- Carries a round mirror head between two pivots, and hides one 1.2 mm insulated lead in each arm.
- Datum: the head's centre, on the horizontal tilt axis.
- Ends: each is brazed into a ball, 16.5 mm across, centred on the axis 134 mm from the datum. The ball is entered from below.
- Bottom: brazed through a hub, 19 mm across, on the vertical axis; the tilt axis is 134 mm above the joint's centre. Both leads enter from below, inside the hub.
- Room: the turning head and its clearance take a radius of 122.5 mm round the datum.
- Squeeze: the arms must press the head from both sides with about 55 N, to brake it.
- Load: 100 N at the head's centre in any direction, shared equally by the arms. Fitting the head takes about 135 N on one arm.
- 50,000 a year, in view, in damp rooms.

The leads call for a tube, and the squeeze calls for a springy one. I choose S355 steel, 9.525 × 1.5 mm, rolled to a single radius of 134 mm.

The worst load points down and sideways at 45° and adds 71 N to one arm. At the hub this gives (55 + 71) N × 134 mm over a section modulus of 66 mm³, or 256 MPa. Fitting the head gives 274 MPa. Both are below the yield of 355. An 8 mm tube with the same wall would reach 396 MPa under the hand load and stay bent.

The bender closes the arc further than it finally sits, and this gives the squeeze. Each end stops 2.1 mm short of the tilt axis, so about 4.6 mm of tube sits in the ball, three wall thicknesses for the braze. The 5 mm wire hole goes through the lower wall only and is drilled after bending.

The model, in CadQuery:

```python
"""Yoke."""

from math import degrees
import cadquery as cq

YOKE_R = 134
TUBE_D = 9.525
TUBE_WALL = 1.5
WIRE_HOLE = 5
TUBE_END = 2.1
YOKE_ARC = 180 - 2 * degrees(TUBE_END / YOKE_R)

tube = (
    cq.Workplane("XY")
    .moveTo(YOKE_R, 0)
    .circle(TUBE_D / 2)
    .circle(TUBE_D / 2 - TUBE_WALL)
    .revolve(YOKE_ARC, (0, 0, 0), (0, 1, 0))
    .rotate((0, 0, 0), (0, 1, 0), 90 - YOKE_ARC / 2)
)
wire_hole = (
    cq.Workplane("XY", origin=(0, 0, -YOKE_R - TUBE_D))
    .circle(WIRE_HOLE / 2)
    .extrude(TUBE_D)
)

result = tube.cut(wire_hole)
```
